- Base, front and ends of a 1U rack power unit; carries everything inside.
- Datum, mm: x from the middle, y back from the front's face, z up from the underside.
- Room: 450 wide, 44.45 high.
- Front (x,z): eight outlet shells 32.8x24.8, pitch 35.5 from (-166.4,24.4), latching at y=1.55; inlet cut-out 24.8x32.8 (-198,22.2); display 20.2x16 (129,23) under a flush pane 24.6x19x0.5, held by its rim under an overlay 112x38x0.25 glued to the front (157,21.4); lamp 3 (129,36); button 11.2 (150,23); paper-clip reset (111,8); jacks 13.6x16.2 (168.7,30.5), whose shield's springs press on the cut-out's bare edges, and 16x13.6 (168,10.7).
- Control-board standoffs (x,z): (110,34), (153,9), (186,9), (186,34).
- Floor (x,y): supply-board standoffs (-42/94,57/83); M4 earth studs (-150,72), (168,60).
- M4 threads: ends y=9.5/34.5/67.5/92.5, z=7.4/35.4; front x=±217, z=9/31.
- Cover rests at z=42.8. M3 screws: y=6, x=-205/-110/-15/80/210; y=31/84, x=±215; from below y=95.5, x=±68.3/±205.
- Loads: 50 N pull per outlet, 60 N push on inlet.
- Indoors; 20,000 yearly.

The latches catch 1.55 mm behind the face, so the sheet must be thinner than that. I take 1.2 mm galvanised steel, which leaves 0.35 mm for powder and tolerance. The edges of the shielded jack's cut-out must be masked from the powder, or its springs touch no metal. At 20,000 a year a progressive die pays.

Floor, front and ends fold from one blank, with 12 mm flanges along the top to carry the cover. Corner reliefs of 2.4 mm keep the bends from tearing into each other, and the flanges are mitred.

A bare 1.2 mm sheet holds too few threads. Collars raised inward give M4 a wall of 2.5 mm and M3 one of 2.4 mm. The holes for the screws from below are countersunk, so nothing stands under the floor.

Outlet cut-outs are 33.2 x 25.2 mm, 0.2 mm clear all round. That leaves webs of 2.3 mm between them, with deeper strips above and below to take the pull. The pane lies in a recess pressed 0.5 mm into the front. Standoffs and studs clinch into plain round holes.

The model, in CadQuery:

```python
"""Chassis."""

import cadquery as cq

WIDTH, DEPTH, HEIGHT = 444, 102, 44  # EIA-310 1U: passes between posts 450 apart
SHEET, BEND_R = 1.2, 1
WALL = HEIGHT - SHEET  # the cover lies on the walls' flanges
FLANGE = 12
CORNER = 2.4  # the relief where two bends meet stays open
SEAM, MITRE = 0.2, 0.5
COLLAR, MOUTH = {3: 1.2, 4: 1.3}, 0.35  # heights of tapped collars, and the draw-in at their mouths
SINK_D = 5.4
SINK_HOLE = 3.7
TOP_SCREWS = [(-205 + 95 * i, 6) for i in range(4)] + [(210, 6)] + [(x, y) for x in (-215, 215) for y in (31, 84)]
FLOOR_SCREWS = [(-205 + i * 410 / 3, 95.5) for i in range(4)]
TRAY_HOLES = [(x, z) for x in (-217, 217) for z in (9, 31)]  # M4, for a cord tray
BRACKET_HOLES = [(DEPTH / 2 + y, z) for y in (-41.5, -16.5, 16.5, 41.5) for z in (7.4, 35.4)]  # (y, z); M4, for rack brackets
STUD_AT = (-150, 72)
STUD_D = 4
BOND_AT = (168, 60)
STANDOFF_D = 4.2  # clinched
PLAY, CUT_R = 0.2, 0.6  # round a part in its cut-out, and in the cut-out's corners
BOARD_PLAY = 0.35  # round a part that stands on the control board
INLET_AT = (-198, 22.2)
INLET_CUT = (24.8, 32.8)
OUTLET_COUNT, OUTLET_PITCH, OUTLET_X, OUTLET_Z = 8, 35.5, -166.4, 24.4
OUTLETS = [(OUTLET_X + i * OUTLET_PITCH, OUTLET_Z) for i in range(OUTLET_COUNT)]
OUTLET_CUT = (33.2, 25.2)
DISPLAY_AT = (129, 23)
DISPLAY = (20.2, 16, 7)
WINDOW_R = 1
PANE = (24.6, 19, 0.5)  # it lies on the floor of a recess in the front, with its rim under the overlay
LAMP_AT = (129, 36)
LAMP_HOLE = 3.6
BUTTON_AT = (150, 23)
BUTTON_D = 11.2
BUTTON_HOLE = BUTTON_D + 1
RESET_AT = (111, 8)
PINHOLE = 1.6
ETHERNET_AT = (168.7, 30.5)
ETHERNET = (13.6, 16.2)
SERIAL_AT = (168, 10.7)
SERIAL = (16, 13.6)
CONTROL_POSTS = [(110, 34), (153, 9), (186, 9), (186, 34)]
INSULATOR_AT = (26, 70)
SUPPLY_POSTS = [(INSULATOR_AT[0] + x, INSULATOR_AT[1] + y) for x in (-68, 68) for y in (-13, 13)]


def grown(size, by):
    return size[0] + 2 * by, size[1] + 2 * by


def add_collars(body, outside, places, thread):
    """Tapped collars in the sheet whose outer face is the workplane."""
    collars = (
        outside.workplane(offset=-SHEET)
        .pushPoints(places)
        .circle((thread + SHEET) / 2)
        .extrude(-COLLAR[thread])
    )
    return (
        body.union(collars)
        .copyWorkplane(outside)
        .pushPoints(places)
        .cskHole(thread, thread + 2 * MOUTH, 90, depth=SHEET + COLLAR[thread])
    )


def front_cutouts():
    return [([INLET_AT], INLET_CUT), (OUTLETS, OUTLET_CUT), ([DISPLAY_AT], grown(DISPLAY, BOARD_PLAY)),
            ([ETHERNET_AT], grown(ETHERNET, BOARD_PLAY)), ([SERIAL_AT], grown(SERIAL, BOARD_PLAY))]


def front_holes():
    return [([BUTTON_AT], BUTTON_HOLE), ([LAMP_AT], LAMP_HOLE), ([RESET_AT], PINHOLE), (CONTROL_POSTS, STANDOFF_D)]


side = (WIDTH - SHEET) / 2

# floor and ends
chassis = (
    cq.Workplane("XY")
    .box(WIDTH, DEPTH - CORNER, WALL)
    .edges("|Y")
    .fillet(BEND_R + SHEET)
    .cut(cq.Workplane("XY").box(WIDTH - 2 * SHEET, DEPTH, WALL - 2 * SHEET).edges("|Y").fillet(BEND_R))
    .cut(cq.Workplane("XY").box(WIDTH - 2 * FLANGE, DEPTH, 2 * SHEET).translate((0, 0, WALL / 2)))
    .translate((0, (DEPTH + CORNER) / 2, WALL / 2))
)

# front
front = (
    cq.Workplane("XY")
    .box(WIDTH - 2 * CORNER, FLANGE, WALL)
    .edges("|X and <Y")
    .fillet(BEND_R + SHEET)
    .cut(
        cq.Workplane("XY")
        .box(WIDTH, FLANGE, WALL - 2 * SHEET)
        .edges("|X and <Y")
        .fillet(BEND_R)
        .translate((0, SHEET, 0))
    )
    .translate((0, FLANGE / 2, WALL / 2))
)
chassis = chassis.union(front)

# the front laps the ends
chassis = chassis.union(
    cq.Workplane("XY", origin=(0, SHEET / 2, WALL / 2)).box(WIDTH, SHEET, WALL - 2 * CORNER)
).union(
    cq.Workplane("XY", origin=(0, (SHEET + SEAM + CORNER) / 2, WALL / 2))
    .pushPoints([(-side, 0), (side, 0)])
    .box(SHEET, CORNER - SHEET - SEAM, WALL - 2 * CORNER)
)

# mitres, and room for the cover's back
for s in (-1, 1):
    chassis = chassis.cut(
        cq.Workplane("XY")
        .box(1.2 * FLANGE, MITRE, CORNER)
        .rotate((0, 0, 0), (0, 0, 1), -45 * s)
        .translate((s * (WIDTH - FLANGE - CORNER) / 2, (FLANGE + CORNER) / 2, WALL - CORNER / 2))
    )
chassis = chassis.cut(
    cq.Workplane("XY", origin=(0, DEPTH, WALL - CORNER / 2)).box(WIDTH, 2 * CORNER, CORNER)
)

# the window's recess
recess_width, recess_height = grown(PANE, PLAY + PANE[2])
recess = (
    cq.Workplane("XY")
    .box(recess_width, SHEET + PANE[2], recess_height)
    .edges("|Y")
    .fillet(WINDOW_R + PANE[2])
    .faces(">Y")
    .edges()
    .chamfer(PANE[2])
    .translate((DISPLAY_AT[0], (SHEET + PANE[2]) / 2, DISPLAY_AT[1]))
)
chassis = chassis.union(recess).cut(recess.translate((0, -SHEET, 0)))

# cut-outs in the front
for places, size in front_cutouts():
    chassis = chassis.cut(
        cq.Workplane("XZ")
        .pushPoints(places)
        .rect(*size)
        .extrude(-SHEET - PANE[2])
        .edges("|Y")
        .fillet(CUT_R)
    )
for places, d in front_holes():
    chassis = chassis.cut(
        cq.Workplane("XZ").pushPoints(places).circle(d / 2).extrude(-SHEET - PANE[2])
    )

chassis = add_collars(chassis, cq.Workplane("XZ"), TRAY_HOLES, 4)
chassis = add_collars(chassis, cq.Workplane("XY", origin=(0, 0, WALL)), TOP_SCREWS, 3)
for s in (-1, 1):
    end = cq.Workplane(cq.Plane(origin=(s * WIDTH / 2, 0, 0), xDir=(0, 1, 0), normal=(s, 0, 0)))
    chassis = add_collars(chassis, end, [(y, s * z) for y, z in BRACKET_HOLES], 4)

# holes in the floor, from below
underside = cq.Workplane(cq.Plane(origin=(0, 0, 0), xDir=(1, 0, 0), normal=(0, 0, -1)))
chassis = (
    chassis.copyWorkplane(underside)
    .pushPoints([(x, -y) for x, y in FLOOR_SCREWS])
    .cskHole(SINK_HOLE, SINK_D, 90, depth=SHEET)
)
chassis = (
    chassis.copyWorkplane(underside)
    .pushPoints([(x, -y) for x, y in SUPPLY_POSTS])
    .hole(STANDOFF_D, SHEET)
)
chassis = (
    chassis.copyWorkplane(underside)
    .pushPoints([(x, -y) for x, y in (STUD_AT, BOND_AT)])
    .hole(STUD_D, SHEET)
)

result = chassis
```
